- The hard inside of a robot hand's soft fingertip; 500 are needed a year.
- Datum: the mount's top face, z = 0, with the pad toward -y.
- The mount has a slot 9.5 wide (x), from y -4.8 to -0.7, 3.6 deep. Its corners have 1.1 mm radii toward the pad and 2.8 behind.
- Two M1.6 x 4 screws come from the pad side through 1.4 mm of mount, at x ±2.6, z -1.6.
- A silicone pad is moulded round the core: 19.4 by 16.2 mm at its foot, closing to a rounded top at z 19.7. It needs at least 1.5 mm of thickness, and must not pull off.
- Fingertip load: up to 27 N, 11 mm above the datum.

The pad must be soft but its fixing must hold threads, so the core is metal: 6061, milled and tumbled.

Above the mount it is a block of 13 x 10 x 10 mm with rounded corners. The top edge is chamfered by 1.5 mm, because the pad closes in there. About 2 mm of silicone or more remains all round.

Silicone could peel off smooth sides. Two 3 mm holes run right through the block, 5 mm up, and the silicone fills them and locks itself on.

Below, a tongue 9.4 x 4 mm reaches 3.4 mm into the slot and stops short of its floor, so that the block sits on the mount's face. Its corners match the slot's unlike ones, and the tip goes in one way only. Each screw keeps 2.6 mm in the tongue. Bending is worst across the two screw holes: 27 N x 12.6 mm = 340 N mm. On (9.4 - 3.2) x 4² / 6 = 16.5 mm³ that is about 21 MPa, and somewhat more with the rounded corners.

The model, in CadQuery:

```python
"""Fingertip core."""

import cadquery as cq

DEPTH = 16.4
NOSE_R = DEPTH / 2
LEAD_IN = 0.3
GRIP = 1.4
M16_D = 1.6
TIP_SCREW_X = 2.6
TIP_SCREW_DROP = 1.6
CORE_TONGUE = (9.4, 4, 3.4)
CORE_SLOT_R = (1.1, 2.8)
CORE, CORE_R, CORE_EDGE = (13, 10, 10), 2, 1.5
CORE_FRONT = -NOSE_R + 2 + GRIP

TIP_SCREWS = [(side * TIP_SCREW_X, -TIP_SCREW_DROP) for side in (-1, 1)]

CORE_KEYS, CORE_KEY_D = [(-3, 5), (3, 5)], 3  # the silicone keys through these

tip_tongue = (
    cq.Workplane("XY")
    .center(0, CORE_FRONT + CORE_TONGUE[1] / 2)
    .rect(CORE_TONGUE[0], CORE_TONGUE[1])
    .extrude(-CORE_TONGUE[2])
    .edges("|Z and <Y")
    .fillet(CORE_SLOT_R[0])
    .edges("|Z and >Y")
    .fillet(CORE_SLOT_R[1])
    .faces("<Z")
    .edges()
    .chamfer(LEAD_IN)
)

screw_holes = cq.Workplane("XZ").pushPoints(TIP_SCREWS).circle(M16_D / 2).extrude(NOSE_R, both=True)
key_holes = cq.Workplane("XZ").pushPoints(CORE_KEYS).circle(CORE_KEY_D / 2).extrude(NOSE_R, both=True)

core = (
    cq.Workplane("XY")
    .box(*CORE, centered=(True, True, False))
    .edges("|Z")
    .fillet(CORE_R)
    .faces(">Z")
    .edges()
    .chamfer(CORE_EDGE)
    .union(tip_tongue)
    .cut(screw_holes)
    .cut(key_holes)
)

result = core
```
